This panel closes a dressing table's case and carries 25 kg, spread from front to back, with at most 1.5 mm of sag; 300 are needed a year. Lay it inside face up, front towards you, and measure from the middle of the 780 mm width and from the case's front: the side panels' inner faces are at ±375 mm, each with an upright tongue 4.8 mm thick and 5.8 mm high just outside that face and an outer 5 mm layer mitred at 45 degrees. A 15 mm divider is centred 130 mm to the left, with 6 mm dowels standing out 10 mm at 40, 188 and 336 mm; a magnetic catch has two 3 mm screws 32 mm apart, centred 126 mm to the right and 27.5 mm back; a 4 mm back panel, flush at 375 mm, overlaps the inside edge by 9.8 mm, and a 4 mm strip covers the front edge.

Sag sets the thickness. The longest span, from one side to the divider, is about 500 mm. With 245 N in its middle and E = 7 GPa, 15 mm plywood sags 0.9 mm. Solid teak this deep would move several millimetres with the seasons, so I take plywood bought with teak veneer, sawn and then routed.

The grooves, holes, rebate and end mitres are all cut from the inside face. A groove 5 mm wide and 6 mm deep at each end takes the side's tongue, and only the outer 5 mm is mitred, so no end grain shows. Because the grooves are upright, the panel drops straight onto the case. The core stops 0.2 mm short of the mitred layer at each end, to let the mitre close.

Dowel holes are 11 mm deep, 1 mm more than the dowels. The catch's pilots are also 11 mm deep and leave 4 mm under the visible face. A rebate 10 mm wide and 4 mm deep hides the back's edge.

The part in OpenSCAD (millimetres):

```openscad
// Top.

$fn = 96;

FIT = 0.2;
GAP = 1.5;
PILOT = 2.1;
PILOT_DEPTH = 11;
CASE_W = 780;
CASE_D = 375;
PANEL = 15;
LIP = 4;
INNER_W = CASE_W - 2 * PANEL;
DIVIDER_X = CASE_W / 6;
// back and drawer bottoms; the back's rebate
PLY = 4;
REBATE = 10;
// lock mitres: the mitred layer, and the groove in top and bottom for a side's tongue
MITRE = 5;
LOCK_W = 5;
LOCK_DEPTH = 6;
LONG_CORE = CASE_W - 2 * (MITRE + FIT);
DOWEL_D = 6;
DOWEL_IN = 10;
DOWEL_Y = [40, 188, 336];
ROOM = 1;  // under the end of a dowel or screw
PANEL_BORING = DOWEL_IN + ROOM;
FRONT_T = 18;
FLAP_W = INNER_W / 2 + DIVIDER_X - PANEL / 2 - 2 * GAP;
FLAP_X = (FLAP_W - INNER_W) / 2 + GAP;
PLATE_W = 16;
PLATE_T = 1.5;
PLATE_PITCH = 32;
BOTH = [-1, 1];
PLATE_X = [for (s = BOTH) s * PLATE_PITCH / 2];
TOP_DOWELS = [for (y = DOWEL_Y) [-DIVIDER_X, y]];
TOP_PILOTS = [for (x = PLATE_X) [x - FLAP_X, FRONT_T + PLATE_T + PLATE_W / 2]];
eps = 0.01;

// The outer layer is mitred at both ends; those behind it are cut square, and rebated for the back.
module mitred_panel(length, core) {
    seam = MITRE - PANEL;
    difference() {
        translate([0, CASE_D, 0])
            rotate([90, 0, 0])
                linear_extrude(CASE_D - LIP)
                    polygon([
                        [-length / 2, -PANEL],
                        [length / 2, -PANEL],
                        [length / 2 - MITRE, seam],
                        [core / 2, seam],
                        [core / 2, 0],
                        [-core / 2, 0],
                        [-core / 2, seam],
                        [-length / 2 + MITRE, seam],
                    ]);
        translate([-length / 2, CASE_D - PLY, -REBATE])
            cube([length, PLY + eps, REBATE + eps]);
    }
}

module holes(points, diameter, depth) {
    for (p = points)
        translate([p[0], p[1], -depth])
            cylinder(d = diameter, h = depth + eps);
}

module long_panel(dowels) {
    difference() {
        mitred_panel(CASE_W, LONG_CORE);
        for (s = BOTH)
            translate([s * (INNER_W + LOCK_W) / 2 - LOCK_W / 2, -CASE_D, -LOCK_DEPTH])
                cube([LOCK_W, 2 * CASE_D + eps, LOCK_DEPTH + eps]);
        holes(dowels, DOWEL_D, PANEL_BORING);
    }
}

difference() {
    long_panel(TOP_DOWELS);
    holes(TOP_PILOTS, PILOT, PILOT_DEPTH);
}
```
